Under each side of a height-adjustable table, one short member carries a leg beside a foot. The leg, a 40 mm square tube, stands on its top face; the foot, 40 mm wide, crosses the same face with its centreline 94 mm outboard of the leg's axis. Inside the leg a 20 mm actuator rod comes down and is held by an 8 mm cross pin, 20 mm below the top face, with up to 750 N. The pin's grip is 41 mm, including a 1 mm shim. A push at the table's middle twists the member between leg and foot with 115 N m, and one at its side with up to about twice that. Its ends will be closed by welded plates. The yearly need is 200, for clinics that clean with disinfectant.

Twist decides the section, and a closed tube is best at that. A 40 × 40 × 2 mm box carries 115 N m at 115,000 / (2 × 38² × 2) = 20 MPa, and twice that at 40 MPa. Its 40 mm width also suits the pin's grip with the shim. Stainless 304 needs no paint and welds to leg and foot.

The piece is sawn 144 mm long. It ends flush with the foot's outer wall, and runs 30 mm past the leg's axis, which leaves 10 mm beyond the leg for the weld. A 20.25 mm hole in the top wall only lets the rod in. An 8.1 mm hole through both side walls takes the pin; at 750 N the walls bear 750 / (2 × 8 × 2) = 23 MPa. Both holes are drilled and deburred while the ends are still open.

The part in build123d (millimetres):

```python
"""Outrigger. Zero under its leg, on the tube's axis, 20 below the top face; it runs to +x, and the foot lies across its end."""

from build123d import *

TUBE_WALL = 2
TUBE_R = 3
FOOT_X = 366
FOOT_W = 40
SQUARE = 40  # this tube, and the leg that stands on it
OUTRIGGER_TOE = 30
ROD_HOLE = 20.25
LEG_X = 272
LIFT_PIN_HOLE = 8.1
BACK = (0, 1, 0)
UNDER = (Align.CENTER, Align.CENTER, Align.MAX)


def facing(point, way, up=None):
    """A place on a face that looks along way; its y points up, if that is given."""
    return Location(Plane(origin=point, x_dir=Vector(up).cross(Vector(way)) if up else None, z_dir=way))


def bore(d, depth):
    Cylinder(d / 2, depth, align=UNDER, mode=Mode.SUBTRACT)


def box_section(w, h, wall=TUBE_WALL):
    with BuildSketch() as section:
        RectangleRounded(w, h, TUBE_R)
        RectangleRounded(w - 2 * wall, h - 2 * wall, TUBE_R - wall, mode=Mode.SUBTRACT)
    return section.sketch


with BuildPart() as tube:
    extrude(Plane.YZ.offset(-OUTRIGGER_TOE) * box_section(SQUARE, SQUARE), amount=OUTRIGGER_TOE + FOOT_X + FOOT_W / 2 - LEG_X)
    with Locations((0, 0, SQUARE / 2)):
        bore(ROD_HOLE, TUBE_WALL)
    with Locations(facing((0, SQUARE / 2, 0), BACK)):
        bore(LIFT_PIN_HOLE, SQUARE)

result = tube.part
```
